Cover tape for a taping machine comes in flat rolls. This piece centres the roll on its spindle, between two clear flanges. It is changed together with the tape width, by hand. Volume: 100 a year for this width.

- The roll has a core of 76.2 inside diameter and is 9.3 wide.
- The spindle ends in an M8 stud, over which the flanges and this piece slide.
- The flanges are acrylic, 218 across and 2 thick, one on each side. A hand nut 75 across presses the stack against a 30 mm shoulder.
- The roll must turn together with the flanges, because the spindle's brake keeps the tape taut; the pull is below 2 N.

The width decides whether the roll is held. At 9.0 the core is 0.3 narrower than the roll, so when the nut is tightened the flanges bend onto the roll's sides and carry it round with the spindle. A core as wide as the roll would take the nut's force itself and let the roll slip.

The outside is 75.5, so a 76.2 roll slides on by hand and sits at most 0.35 off the core's centre. The hole is 8.2 and passes freely over the M8 stud, whose thread is 7.76 to 7.97 across. That play adds 0.1 to 0.2, as roll and core both hang down, so the roll can sit nearly 0.6 off the spindle's axis, which is little between flanges of 218.

It stays a solid disc: the nut is almost as wide, so the front flange is backed right across. Solid, it weighs π/4 x 75.5² x 9 = 40 cm³, or 57 g, which is no burden on the spindle. Acetal bar is turned and drilled, with 0.5 chamfers that lead the roll on.

The part in CadQuery (millimetres):

```python
"""Cover core."""

import cadquery as cq


def span(middle, width):
    return middle - width / 2, middle + width / 2


SEAL_Y = 70.8
COVER_CORE_Y = span(SEAL_Y, 9)
COVER_THREAD = 8


result = (
    cq.Workplane("XY")
    .circle(75.5 / 2)  # takes the 76.2 core of a cover tape roll
    .extrude(COVER_CORE_Y[1] - COVER_CORE_Y[0])
    .faces("<Z or >Z")
    .edges()
    .chamfer(0.5)
    .faces(">Z")
    .workplane(origin=(0, 0, 0))
    .hole(COVER_THREAD + 0.2)
)
```
